- Low-friction track for a toothed rubber belt on a stair climber's rail. Lengths are from the drive axis, depths from the rail's centreline.
- The rail's face lies at 30 mm, with 34 mm of flat width, and is free from 38 to 730. Its wall is 2.5 mm aluminium.
- The belt is 35 mm wide. Its tooth tips run at 31.8, and its guide groove is 10 wide with its floor at 35.1. The teeth are faced with PTFE-treated nylon.
- Inside the rail, a slider and its stop fill the space from 201 to 504 with 0.3 mm of play. A welded plug fills the foot from 38 to 113, 1.5 mm behind the wall.
- One step edge may press with 1 kN. Belt speed is up to 0.19 m/s, and friction should be about 0.2.
- Wet and gritty. 4,000 a year.

HDPE slides well against the faced belt and takes up no water. The friction figure still needs a test with grit.

The section is constant, and a year's strips add up to nearly 2.8 km, so an extruded profile pays for its die. The strip is sawn to 692 mm to fill the free length.

A base 1.7 mm thick puts the sliding face at 31.7, just under the tooth tips. The middle ridge guides the belt. At 9 mm wide it has 0.5 mm of play on each side, and at 4.7 mm high it stays 0.4 mm off the groove's floor.

Four M2.5 countersunk screws go through the ridge, at 60, 190, 510 and 710. Their tips come through the rail's wall, so none may stand in the slider's path. They may be no longer than 8 mm: 1.1 mm then comes through, and the plug behind the screw at 60 leaves 1.5. The countersinks put the heads 0.3 mm below the ridge, clear of the belt.

The strip needs room to grow. HDPE grows about 0.15 mm per metre and kelvin and aluminium 0.023, so with four round holes 30 K of warming would make the strip 1.2 mm too long between the screws at 190 and 510, and it could bow into the belt, which clears it by only 0.1. The holes at 60, 190 and 710 are therefore slots, with hole and countersink both 5 mm longer along the strip, and their screws are set in threadlocker and turned in only until the heads touch. The hole at 510 is round and holds the strip in place; the furthest slot has to take 1.7 mm each way, and gives 2.5. Warm, the strip's ends stand 1.8 mm past the rail's face at the foot and 0.8 mm at the top, still over 5 mm short of the drive pulley and the idler.

The part in FreeCAD (millimetres):

```python
"""Slide strip. z is the length from the drive axis; y = 0 lies on the rail's face, 30 mm from its centreline, and y points outward."""

import FreeCAD as App
import Part
from FreeCAD import Vector

CLEAR = {2.5: 2.9, 3: 3.4, 4: 4.5, 5: 5.5, 6: 6.6, 8: 9, 10: 11, 12: 13}  # clearance holes
SUNK_HEAD = 2.24  # ISO 10642: head over thread diameter
RAIL_U0 = 38
WINDOW_U = 730
GUIDE_W, STRIP_W, STRIP_T, STRIP_H, STRIP_SINK, STRIP_SCREWS = 9, 30, 1.7, 4.7, 0.3, (60, 190, 510, 710)
STRIP_FIXED, STRIP_SLOT = 510, 5  # the screw that holds the strip in place, and the extra length of the slots at the others
Y = Vector(0, 1, 0)


def slot(u, length, d, y, depth):
    """A slot along z, centred on z = u, from y outward. length: between the centres of its ends."""
    r, low, high = d / 2, u - length / 2, u + length / 2
    edges = [
        Part.LineSegment(Vector(r, y, low), Vector(r, y, high)).toShape(),
        Part.Arc(Vector(r, y, high), Vector(0, y, high + r), Vector(-r, y, high)).toShape(),
        Part.LineSegment(Vector(-r, y, high), Vector(-r, y, low)).toShape(),
        Part.Arc(Vector(-r, y, low), Vector(0, y, low - r), Vector(r, y, low)).toShape(),
    ]
    return Part.Face(Part.Wire(edges)).extrude(Y * depth)


STRIP_HEAD = 2.5 * SUNK_HEAD + 2 * STRIP_SINK  # the countersinks' width
STRIP_SECTION = [(-STRIP_W / 2, 0), (STRIP_W / 2, 0), (STRIP_W / 2, STRIP_T), (GUIDE_W / 2, STRIP_T), (GUIDE_W / 2, STRIP_H), (-GUIDE_W / 2, STRIP_H), (-GUIDE_W / 2, STRIP_T), (-STRIP_W / 2, STRIP_T)]

points = [Vector(x, y, RAIL_U0) for x, y in STRIP_SECTION]
strip = Part.Face(Part.makePolygon(points + points[:1])).extrude(Vector(0, 0, WINDOW_U - RAIL_U0))

# slots, in which the strip slides under the screws' heads as it grows
for u in STRIP_SCREWS:
    if u != STRIP_FIXED:
        strip = strip.cut(slot(u, STRIP_SLOT, CLEAR[2.5], -1, STRIP_H + 2))
strip = strip.cut(Part.makeCylinder(CLEAR[2.5] / 2, STRIP_H + 2, Vector(0, -1, STRIP_FIXED), Y))

ridge = max(strip.Faces, key=lambda face: face.CenterOfMass.y)
rims = [edge for wire in ridge.Wires if not wire.isSame(ridge.OuterWire) for edge in wire.Edges]
strip = strip.makeChamfer((STRIP_HEAD - CLEAR[2.5]) / 2, rims)  # the countersinks

result = strip
Part.show(result)
```
